Needed: 100 a year, four per machine. A heavy cleaning trolley hangs on the front of a spray cabin, bolted to two uprights. This piece gives each bolt its thread.

- The upright is 90 mm square tube with 5 mm walls. Its holes can be cut to suit.
- An M12 × 30 bolt comes from the front, through a 12 mm mounting plate and a 2 mm sheet panel. The panel lies flat on the upright, so nothing may stand proud there.
- With the trolley drawn out, the worst bolt sees about 4 kN of pull and 1.4 kN across.
- The inside of the tube cannot be reached after welding.

A thread in the 5 mm wall alone would be less than half a diameter long, and the pull would bulge that wall. I make a solid boss that passes through the whole tube, so both walls carry the bolt. That sets the length at 90 mm.

It is turned from 25 mm S235 bar, which leaves 6.5 mm of steel round the M12 thread. The bolt has 30 − 14 = 16 mm left for the thread, or 1.3 diameters. The hole is tapped 24 mm deep, so the bolt cannot bottom. At 4 kN the bolt's 84 mm² stress area sees 48 MPa.

The front edge has a 2 mm chamfer. The weld lies in it and is dressed flush, so that the panel sits flat. The rear end is welded to the rear wall too, or that wall would take none of the pull. In assembly an exhaust box slides past the tube there with 1 mm to spare, so this weld must be dressed flush as well. It lies in a 2 mm chamfer cut round the hole in the rear wall, and the boss needs none at that end. Turning and parting off finish the blank in one clamping; the hole is drilled and tapped after welding.

The model, in CadQuery:

```python
"""Mount boss."""

import cadquery as cq

TUBE = 90
MOUNT_BOSS_D = 25
WELD_CHAMFER = 2


def weld_bush(d, length, thread, depth):
    """Its weld lies in the chamfer and is dressed flush."""
    return (
        cq.Workplane("XY")
        .circle(d / 2)
        .extrude(-length)
        .faces(">Z")
        .chamfer(WELD_CHAMFER)
        .faces(">Z")
        .workplane()
        .hole(thread, depth)
    )


bar = weld_bush(MOUNT_BOSS_D, TUBE, 12, 24)

result = bar
```
